- Carry 225 A from a vertical bus bar to a cable lug on its left, in an indoor panelboard.
- Datum: the bar's back face, on the axis of the joint bolt. The bar is 55 mm wide. An insulating collar of 23.6 mm surrounds the bolt, which presses the joint with 11 kN.
- Behind the joint is a moulded pad 54 mm wide. It has stops 20.2 mm above and below the axis to keep the strap level.
- The lug is 27 mm wide, centred 87 mm to the left. Its body reaches from 17 mm behind the datum to 11 mm in front, and its top shoulder lies 8 mm below the axis.
- Above the shoulder, the tang and a 5 mm spacer on it end 6 mm behind the datum. M6 bolts pass at 92.5 mm left, level with the axis, and 81.5 mm left, 10 mm above it.
- Tightening the cable twists the lug with 31 N·m. A hand may push it back with 200 N.
- 2,000 a year.

The lug's body crosses the plane in which the strap must lie, so a plain bar as wide as the stops can't reach the tang. I cut away the lower outer corner and use the cut as a stop.

- **Notch.** It is 12.2 mm deep and 31.2 mm long. Its edge runs 0.2 mm above the lug's shoulder, which bears there when the cable screw twists it. The 4 mm corner radius starts beside the lug and clears it.
- **Section.** The bar is 40 × 6 mm and fits the stops with 0.4 mm of play. Beside the notch 165 mm² remains: 225 / 165 = 1.4 A/mm².
- **Hand load.** From the lug's centre to the pad's edge is 60 mm. 200 × 60 / 240 mm³ = 50 MPa, about half of my allowance of 102.
- **Holes.** 24 mm for the collar and two of 6.6 mm for the lug.

Tin-plated 6101-T6 is sawn from round-edged bar and drilled in a jig. Only the notch needs the mill.

CAD program (OpenSCAD, mm):

```openscad
// Front strap. It lies across the back of the bus bar. The lug hangs behind it, and stands up through its notch.
// The origin is on the axis of the joint bolt, in the strap's back face, 6 mm behind the brief's datum.
// As fitted, x points down, y to the right and z to the front.

$fn = 96;

SIDES = [-1, 1];
CLEAR = 6.6;  // M6
BAR_W = 55;
BAR_T = 6;
BAR_EDGE = 2;
PLAY = 0.4;  // half of it lies above the lug's shoulder, and half beside the lug
JOINT_Z = 294;
JOINT_HOLE = 24;
SIDE_STRAP_W = 40;
LUG_W = 27;
LUG_BODY = 29;
TANG_Y = 42;
TANG_HOLES = [for (s = SIDES) [s * 5.5, TANG_Y + s * 5]];
SIDE_LUG_X = 87;
SIDE_STRAP_END = 100.5;
LEFT_LUG_Z = 257;
FRONT_STRAP_HOLES = [for (p = TANG_HOLES) [JOINT_Z - LEFT_LUG_Z - p[1], p[0] - SIDE_LUG_X]];
STRAP_NOTCH_X = JOINT_Z - LEFT_LUG_Z - LUG_BODY - PLAY / 2;  // the lug's shoulder bears in this notch
STRAP_NOTCH_ROUND = 4;
STRAP_NOTCH_Y = (LUG_W + PLAY) / 2 + STRAP_NOTCH_ROUND - SIDE_LUG_X;
EPS = 0.1;

module rounded_rectangle(size, r) {
    offset(r = r) offset(delta = -r) square(size);
}

// Round holes through the thickness of the bar.
module holes(places, d) {
    for (p = places)
        translate([p[0], p[1], -EPS])
            cylinder(d = d, h = BAR_T + 2 * EPS);
}

// A length of round-edged bar, from y = start to end.
module bus_bar(start, end, wide = BAR_W) {
    translate([-wide / 2, end, 0])
        rotate([90, 0, 0])
            linear_extrude(end - start)
                rounded_rectangle([wide, BAR_T], BAR_EDGE);
}

difference() {
    bus_bar(-SIDE_STRAP_END, BAR_W / 2, SIDE_STRAP_W);
    holes([[0, 0]], JOINT_HOLE);
    holes(FRONT_STRAP_HOLES, CLEAR);
    translate([STRAP_NOTCH_X, STRAP_NOTCH_Y - 2 * LUG_W, -EPS])
        linear_extrude(BAR_T + 2 * EPS)
            rounded_rectangle([SIDE_STRAP_W, 2 * LUG_W], STRAP_NOTCH_ROUND);
}
```
